- Pulls a gripper finger's crank from a nut on a lead screw; one per finger, 2,400 a year.
- Datum: the nut's pin.
- Nut's pin and crank's pin: both 3 mm m6 hardened steel, parallel, 10 mm apart.
- At the nut the rod works in a slot 4.2 mm wide, with a solid wall 3.3 mm from the pin's axis.
- At the crank the slot is 11.6 mm wide, with a solid wall 3.27 mm from the pin's axis, beyond the rod's end.
- Pull: 390 N at peak. The rod swings less than 8° on the nut's pin; the crank's pin turns about 54° in its eye. Neither makes a full turn.
- Any looseness at a pin shows about seven times larger at the fingertip.
- Greased, inside a closed body.

Strength is no difficulty here; play is. A flat link 4 mm thick and 6 mm wide leaves 1.5 mm of metal each side of a pin, and 390 N over that 12 mm² is only 33 MPa. But the pull always lies along the rod, so it wears one spot of each eye, and the fingertip shows every hundredth seven times over.

So I take 42CrMo4, harden it to 50 HRC and then grind both eyes to 3.012 mm, within 0.002 mm either way. An m6 pin measures 3.002 to 3.008 mm, which leaves 0.002 to 0.012 mm of clearance. At most that gives about 0.08 mm at the fingertip for each pin, or 0.17 mm for the two. Both eyes are ground in one set-up to keep them parallel.

The 6 mm width leaves 0.3 mm to the wall beside the nut's pin and 0.27 mm to the one at the crank's pin, and the round ends keep those gaps as the rod swings. The 4 mm thickness has 0.2 mm of play in the slot. The rod is milled, and blackened against rust.

The part in CadQuery (millimetres):

```python
"""Rod."""

import cadquery as cq

CRANK_PIN_D = 3
PIVOT_PLAY = 0.012  # on diameter: the eyes are ground this much over the pins' nominal 3 mm
LEAD_IN = 0.3
ROD_L, ROD_W, ROD_T = 10, 6, 4

eyes = [(0, 0), (0, ROD_L)]
rod = (
    cq.Workplane("XY")
    .center(0, ROD_L / 2)
    .slot2D(ROD_L + ROD_W, ROD_W, 90)
    .extrude(ROD_T / 2, both=True)
)

# Fitting holes, with a lead-in where they start.
rod = (
    rod.faces(">Z")
    .workplane(origin=(0, 0, 0))
    .pushPoints(eyes)
    .hole(CRANK_PIN_D + PIVOT_PLAY)
    .edges("%CIRCLE")
    .edges(cq.selectors.RadiusNthSelector(0))
    .chamfer(LEAD_IN)
)

result = rod
```
